- An armrest swings up between the two cheeks of a fork. This part is the journal that it turns on.
- The cheeks are 27 mm apart inside, and an M8 bolt passes through both.
- The arm is a 25 mm square tube with 2 mm walls, cross-drilled 12.2 mm.
- A nylon washer, 1 mm thick with a 12.2 mm bore, lies on each side of the arm. A spring on the bolt presses the cheeks together with 750 N; this force must reach the washers, whose friction holds the arm up.
- Load: 500 N on the arm, 245 mm ahead of the hinge. The arm rests on a stop 55 mm ahead, so the hinge takes 1.7 kN.
- Rain and road salt; no greasing.
- 80 a year.

Length decides whether the friction works. Arm and washers together fill the 27 mm between the cheeks. A sleeve of 27 mm would carry the spring's force itself and leave the washers loose. I make it 26.4 mm, so the cheeks always press on the washers, even after some wear.

The outside is 12 mm, which turns in the 12.2 mm holes of arm and washers. At 1.7 kN the two 2 mm walls press on it with 1,700 / (2 × 2 × 12) = 35 MPa, which is fine for a joint that moves a few times a day. On the bolt's thread alone the thin walls would soon wear.

I saw it from 12 × 2 tube of stainless 304, which resists rust without grease. The tube's bore is drilled out to 8.2 mm to fit the bolt closely, and the ends are deburred.

The model, in FreeCAD:

```python
"""Hinge sleeve."""

import FreeCAD as App
import Part
from FreeCAD import Vector

ARM_POST_D = 27
FORK_GAP = ARM_POST_D
HINGE_SLEEVE_D = 12
HINGE_BORE = 8.2
HINGE_DRAW = 0.6


def tube(d, wall, length):
    piece = Part.makeCylinder(d / 2, length)
    return piece.cut(Part.makeCylinder(d / 2 - wall, length))


bore = HINGE_BORE
outside = HINGE_SLEEVE_D
t = FORK_GAP - HINGE_DRAW

result = tube(outside, (outside - bore) / 2, t)
Part.show(result)
```
